- Caps one end of a stator tooth: keeps the coil off the steel, guides the wire during winding, and holds the coil's two connection pins.
- Datum: motor axis and the core's end face. The tooth is 5 mm wide, from 19.9 to 32.8 mm out; the yoke behind it ends at 37.2 mm.
- The core's bore is 18.5 mm in radius. Once wound and joined, the teeth are moulded into resin round a mandrel that stands in this bore.
- In the yoke, 35.2 mm out and 3 mm to each side, are a round 1.5 mm hole and a slot 1.5 x 1.9 mm.
- Teeth stand 30° apart and each coil keeps 0.3 mm from the line between them. Wound, it builds up 2.35 mm at the inner end of the tooth and 5.7 mm at the outer.
- A film 0.2 mm thick on each tooth side laps the cap by 1.5 mm.
- Pins: brass, 1 mm across, 34.7 mm out and 4.3 mm to each side, through a board that lies 8 to 9.2 mm above the core.
- Pins are soldered above 250 °C for seconds; the winding may reach 130 °C.
- 360,000 a year.

Soldering decides the plastic. PBT melts near 225 °C and would let the pins lean; glass-filled PPS holds to about 280 °C. It is injection moulded round the two pins, which sit 3.4 mm deep in posts 2.8 mm square.

The saddle over the tooth is 2.3 mm high: 1.5 mm straight for the film to lap, then a 0.8 mm radius so the wire isn't bent over an edge. With the coil's build on top, the turns reach 4.7 mm at the inner end and 8 mm at the outer, and the two cheeks are made just that high. The outer cheek is notched above the posts, where the wire ends run out to the pins.

Two pegs, 1.46 mm across and 2.5 mm long, enter the yoke. The round hole locates the cap; the slot only stops it turning, so scatter in the pegs' pitch does no harm. Nothing else fastens it, since the coil ties it down.

The part in FreeCAD (millimetres):

```python
"""Rear insulator."""

import FreeCAD as App
import Part
from FreeCAD import Vector
from math import radians, tan

TEETH = 12
BORE_R = 18.5
SHOE_X = 19.9
YOKE_X = 32.8
TOOTH_W = 5
PEG_D = 1.5
PEG_X = 35.2
PEG_Y = 3
LAP = 1.5
SADDLE_R, CHEEK, INNER_CHEEK, OUTER_CHEEK, POST_W, POST_H = 0.8, 0.85, 4.7, 8, 2.8, 4.2
COIL_GAP = 0.6
PIN_D = 1
PIN_L = 9
PIN_X = 34.7
PIN_Y = 4.3
PIN_Z = 0.8
HALF_PITCH = 180 / TEETH
SADDLE = LAP + SADDLE_R


def half_width(x):
    """How far a coil may reach to each side of its tooth."""
    return x * tan(radians(HALF_PITCH)) - COIL_GAP / 2


PIN_SEATS = [Vector(PIN_X, y, PIN_Z) for y in (PIN_Y, -PIN_Y)]


def make_block(length, width, height, x, y=0, z=0):
    """A box standing on z, centred on x and y."""
    return Part.makeBox(length, width, height, Vector(x - length / 2, y - width / 2, z))


def make_front_insulator():
    """Caps one end of a tooth, which lies below z = 0; two pegs locate it, and the coil holds it."""
    saddle = make_block(YOKE_X - SHOE_X, TOOTH_W, SADDLE, (SHOE_X + YOKE_X) / 2)
    top_edges = [
        e for e in saddle.Edges
        if e.BoundBox.ZMin > SADDLE - 0.01 and e.BoundBox.XLength > e.BoundBox.YLength
        and abs(e.CenterOfMass.y) > TOOTH_W / 2 - 0.01
    ]
    saddle = saddle.makeFillet(SADDLE_R, top_edges)

    # the inner cheek stands 0.4 mm back from the core's bore, clear of the stator mould's mandrel
    depth = 2.5
    wide = half_width(SHOE_X) - 0.5
    narrow = wide - depth / tan(radians(60))
    profile = Part.makePolygon([
        Vector(SHOE_X, -wide, 0),
        Vector(SHOE_X, wide, 0),
        Vector(SHOE_X - depth, narrow, 0),
        Vector(SHOE_X - depth, -narrow, 0),
        Vector(SHOE_X, -wide, 0),
    ])
    inner_cheek = Part.Face(profile).extrude(Vector(0, 0, INNER_CHEEK))
    # the mandrel's seam is turned away from the cheek
    mandrel = Part.makeCylinder(BORE_R + 0.4, INNER_CHEEK + 2, Vector(0, 0, -1))
    mandrel = mandrel.rotated(Vector(0, 0, 0), Vector(0, 0, 1), 180)
    inner_cheek = inner_cheek.cut(mandrel)

    outer_cheek = make_block(CHEEK, 2 * half_width(YOKE_X) - 1, OUTER_CHEEK, YOKE_X + CHEEK / 2)

    added = [inner_cheek, outer_cheek]
    notches = []
    for side in (-1, 1):
        added.append(make_block(POST_W, POST_W, POST_H, PIN_X, side * PIN_Y))
        notches.append(make_block(2 * POST_W, POST_W, OUTER_CHEEK, PIN_X, side * PIN_Y, POST_H))
        added.append(make_block(POST_W, 2, 1, PIN_X, side * PEG_Y))
        added.append(Part.makeCylinder(PEG_D / 2 - 0.02, 2.5, Vector(PEG_X, side * PEG_Y, -2.5)))
    return saddle.multiFuse(added).removeSplitter().cut(notches).removeSplitter()


def make_rear_insulator():
    """The same cap, moulded round the two coil pins."""
    pins = [make_coil_pin().translated(seat) for seat in PIN_SEATS]
    return make_front_insulator().cut(pins).removeSplitter()


def make_coil_pin():
    return Part.makeCylinder(PIN_D / 2, PIN_L)


result = make_rear_insulator()
Part.show(result)
```
